A robot's tool is turned through a leaning shaft with an open cardan joint at each end. Each joint is a ring between two forks, and this part joins one fork ear to the ring.

Radii are from the joint's centre:
- Ear: from 31 to 41 mm, at least 24 mm wide. Its hole can be made to suit this part.
- Ring: outer face at 29 mm; in it a closed needle cup BK0808 for an 8 mm journal, its inner floor at 21.5 mm. The needles run on the part.
- Opposite pins must centre the ring between them, with about 0.16 mm of play in all.
- Fixed walls stand at 45 mm.
- The part goes in from outside, with ring and fork already in place, and must not loosen over open food packs.
- Torque through the joint: 28 N m, shared by two pins, reversing.
- 480 a year.

Since the pin has to pass through the ear to reach the ring, it steps down inward: head, thread, journal. The ear is tapped M10 × 1, wide enough for the 8 mm journal.

The head seats in a shallow recess at 40.5 mm and fixes the pin's depth. From there the tip reaches to 21.58 mm, 0.08 mm short of the cup's floor. Two opposite tips thus centre the ring with 0.16 mm of play, and no shims are needed. This length suits a cup floor 0.5 mm thick. But catalogues promise just 6.4 mm of depth inside a BK0808, and this tip goes in 7.42 mm, so in some cups it would strike the floor up to 1.02 mm before the head seats. The journal is therefore turned to length for each lot of cups: their floors are measured first, and the tip ends 0.08 mm short of the thickest. `CUP_FLOOR` in the program takes that figure. At the catalogue's limit, a floor of 1.6 mm, the tip ends at 22.68 mm and the journal is 1.1 mm shorter. A thinner floor in the same lot adds its difference to the play.

The torque puts about 28 / 0.0506 = 550 N on each journal, 5 mm from its root: roughly 55 MPa. Wear decides the material, so it is 16MnCr5, turned, with the journal case-hardened and ground.

The head is 15.8 mm across and 2 mm thick, and ends at 42.5 mm, clear of the walls. A 5 mm hexagon socket takes the key. A relief under the head lets it sit flat. Thread locker secures the pin.

The part in build123d (millimetres):

```python
"""Cardan pin. z = 0 is the head's seat, 40.5 from the joint's centre, and z runs outward."""

from math import acos, atan2, cos, dist, pi, sin, sqrt
from build123d import *

NEEDLE_CUPS = {"BK0808": (8, 12, 8), "HK1014": (10, 14, 14), "HK1614": (16, 22, 14)}  # ISO 3245: shaft, outside, width
CUP_FLOOR = 0.5  # the thickest floor measured in a lot of cups goes in here, and sets the length of that lot's pins
LEAD_IN = 0.5
SOCKET_FLATS = 3
SOCKET_DEEP = 2.5
RING_R = 30
RING_FLAT = 29
CARDAN_HEAD, CARDAN_SEAT, CARDAN_THREAD, CARDAN_HEAD_THICK, CARDAN_SOCKET = 16, 40.5, 10, 2, (5, 3.5)  # M10 x 1
CARDAN_PLAY = 0.08  # between each pin's tip and the floor of its cup
DOWN = (Align.CENTER, Align.CENTER, Align.MAX)


def wrap(circles):
    """The outline that runs anticlockwise round circles (x, y, r): r = 0 is a corner, r < 0 a hollow."""
    pairs = list(zip(circles, circles[1:] + circles[:1]))
    normals = [atan2(b[1] - a[1], b[0] - a[0]) - acos((a[2] - b[2]) / dist(a[:2], b[:2])) for a, b in pairs]
    edges = []
    for k, (a, b) in enumerate(pairs):
        on = lambda c, t: (c[0] + c[2] * cos(t), c[1] + c[2] * sin(t))
        if a[2]:
            sweep = (normals[k] - normals[k - 1]) % (2 * pi) - (2 * pi if a[2] < 0 else 0)
            edges.append(Edge.make_three_point_arc(*(on(a, normals[k - 1] + f * sweep) for f in (0, 0.5, 1))))
        edges.append(Edge.make_line(on(a, normals[k]), on(b, normals[k])))
    return Face(Wire(edges))


def rounded(corners):
    """An anticlockwise polygon of corners (x, y) or (x, y, radius)."""
    circles = []
    for before, (x, y, *radius), after in zip(corners[-1:] + corners[:-1], corners, corners[1:] + corners[:1]):
        a, b = ((Vector(*p[:2]) - Vector(x, y)).normalized() for p in (before, after))
        r = radius[0] if radius else 0
        centre = Vector(x, y) + (a + b) * (r / abs(a.cross(b).Z) if r else 0)
        circles.append((centre.X, centre.Y, r if b.cross(a).Z > 0 else -r))
    return wrap(circles)


def hexagon(flats, corner, start=0, closer=0):
    """With a flat that faces the angle start; that flat and the one across from it may stand closer than the others."""
    x = (flats - closer) / 2
    y, peak = (flats - x) / sqrt(3), flats / sqrt(3)
    return Rot(0, 0, start) * rounded([(*at, corner) for at in ((x, y), (0, peak), (-x, y), (-x, -y), (0, -peak), (x, -y))])


def chamfered(profile, edge=LEAD_IN):
    """A turned profile, anticlockwise (r, z), with its square outside corners broken; (r, z, c) has a chamfer of its own."""
    points = []
    for before, (r, z, *own), after in zip(profile[-1:] + profile[:-1], profile, profile[1:] + profile[:1]):
        a, b = (Vector(*p[:2]) - Vector(r, z) for p in (before, after))
        square = r > 0 and b.normalized().cross(a.normalized()).Z > 0.98 and min(a.length, b.length) > 2.2 * edge
        size = own[0] if own else edge * square
        points += [(r + size * v.X / v.length, z + size * v.Y / v.length) for v in (a, b)] if size else [(r, z)]
    return points


def section(profile, edge=LEAD_IN):
    return Face(Wire.make_polygon([(r, 0, z) for r, z in chamfered(profile, edge)]))


def sleeve(bore, outside, z0, z1):
    return [(bore / 2, z0), (outside / 2, z0), (outside / 2, z1), (bore / 2, z1)]


def drilled(places, d, depth):
    with Locations(*places):
        Cylinder(d / 2, depth, align=DOWN, mode=Mode.SUBTRACT)


def hex_socket(z, flats=SOCKET_FLATS, depth=SOCKET_DEEP):
    extrude(Pos(0, 0, z - depth) * hexagon(flats, 0), depth, mode=Mode.SUBTRACT)


TRUNNION_R, CUP_BOTTOM = NEEDLE_CUPS["BK0808"][0] / 2, RING_FLAT - NEEDLE_CUPS["BK0808"][2]
PIN_SHOULDER, PIN_TIP = RING_R - CARDAN_SEAT, CUP_BOTTOM + CUP_FLOOR + CARDAN_PLAY - CARDAN_SEAT  # the tips centre the ring, on the floors of its cups
CARDAN_PIN = [(0, PIN_TIP), (TRUNNION_R, PIN_TIP), (TRUNNION_R, PIN_SHOULDER), (CARDAN_THREAD / 2, PIN_SHOULDER, 0.6), (CARDAN_THREAD / 2, 0),
              (CARDAN_HEAD / 2 - 0.1, 0), (CARDAN_HEAD / 2 - 0.1, CARDAN_HEAD_THICK, 1), (0, CARDAN_HEAD_THICK)]
PIN_RELIEF = (CARDAN_THREAD / 2 - 0.7, -1.5, 0)

with BuildPart() as p:
    revolve(section(CARDAN_PIN, 0.3), Axis.Z)
    revolve(section(sleeve(2 * PIN_RELIEF[0], CARDAN_HEAD, *PIN_RELIEF[1:]), 0), Axis.Z, mode=Mode.SUBTRACT)
    hex_socket(CARDAN_HEAD_THICK, *CARDAN_SOCKET)
    drilled([Pos(0, 0, CARDAN_HEAD_THICK)], CARDAN_SOCKET[0], CARDAN_SOCKET[1] + 1)

result = p.part
```
